In a battery pack, this conductor joins the ends of two rows of four 18650 cells, all 20 mm apart both ways, and carries up to 10 A from one row to the other. From its centre the cells are at x ±10 and y ±10 and ±30 mm. Plastic posts, about 6 mm thick, stand between the cells, at (0, ±20) in three of the places and at (±20, ±20) in the other two, and a sense wire is attached at the centre. In those other two places, a thermistor's lead, 1.2 mm thick, passes through at (0, 20). The next such conductor on the same side is centred 40 mm away and must never touch. Each pack takes five, so 250,000 a year.

Pure nickel is the usual metal for such links, but this one is short and wide, so plain steel conducts well enough. Between the two post holes and beside them, 50 mm of width is left: 50 × 0.3 = 15 mm². Over 20 mm of length that is about 0.16 mΩ, so 10 A loses only 16 mW.

At 0.3 mm, the strip can be spot-welded to the cells. It is blanked and pierced in one stroke, from strip that comes plated with nickel against rust. The outline, 30 × 70 mm, reaches 5 mm past each cell's centre, enough for the welds, and leaves 10 mm to the next strip.

Two 10 mm windows clear the posts by about 2 mm all round. Where no posts pass through, one of them lets the thermistor's lead through, with 4.4 mm to spare all round. The centre stays solid for the sense wire. The corners are rounded by 2 mm, so they don't cut into the padding.

CAD program (build123d, mm):

```python
"""Link strip. Joins two rows of four cells."""

import math
from build123d import *

CELL_PITCH = 20
CELL_ROWS = (6, 4)
STRIP_T = 0.3


def shifted(places, by):
    return [(x + by[0], y + by[1], *rest) for x, y, *rest in places]


def oblong(x0, x1, y0, y1, radius):
    return [(x0, y0, radius), (x1, y0, radius), (x1, y1, radius), (x0, y1, radius)]


def centred(size, radius, at=(0, 0)):
    return shifted(oblong(-size[0] / 2, size[0] / 2, -size[1] / 2, size[1] / 2, radius), at)


def outline(corners, z=0, inset=0):
    """The rounded outline through corners (x, y, radius), counter-clockwise, drawn in by inset."""
    points, arcs = [Vector(x, y, z) for x, y, _ in corners], []
    for k, corner in enumerate(points):
        a, b = (corner - points[k - 1]).normalized(), (points[(k + 1) % len(points)] - corner).normalized()
        turn = math.atan2(a.cross(b).Z, a.dot(b))
        corner = corner + Vector(0, 0, 1).cross(a + b) * (inset / (1 + a.dot(b)))
        reach = max(corners[k][2] - math.copysign(1, turn) * inset, 0.5) * math.tan(abs(turn) / 2)
        arcs.append(Edge.make_tangent_arc(corner - a * reach, a, corner + b * reach))
    return Wire([edge for k, arc in enumerate(arcs) for edge in (arc, Edge.make_line(arc @ 1, arcs[(k + 1) % len(arcs)] @ 0))])


def slab(corners, z0, z1, inset=0):
    return Solid.extrude(Face(outline(corners, z0, inset)), (0, 0, z1 - z0))


def spun(*profile, at=(0, 0)):
    """A profile of (radius, z) revolved about an upright axis."""
    return Solid.revolve(Face(Wire.make_polygon([(r, 0, z) for r, z in profile])), 360, Axis.Z).translate((*at[:2], 0))


def pegs(places, d, tip, root, draft=0.0):
    """Round bosses or holes, d across at height tip, widening by draft toward height root."""
    return [spun((0, tip), (d / 2, tip), (d / 2 + draft * abs(root - tip), root), (0, root), at=place) for place in places]


def cut(*shapes):
    add([solid for shape in shapes for solid in (shape if isinstance(shape, list) else [shape])], mode=Mode.SUBTRACT)


STRIP_WINDOW = 10


def strip_size(rows):
    return (rows - 1) * CELL_PITCH + 10, (CELL_ROWS[1] - 1) * CELL_PITCH + 10


def strip_windows():
    return [(0, -CELL_PITCH), (0, CELL_PITCH)]


with BuildPart() as part:
    add(slab(centred(strip_size(2), 2), 0, STRIP_T))
    cut(pegs(strip_windows(), STRIP_WINDOW, 0, STRIP_T))

result = part.part
```
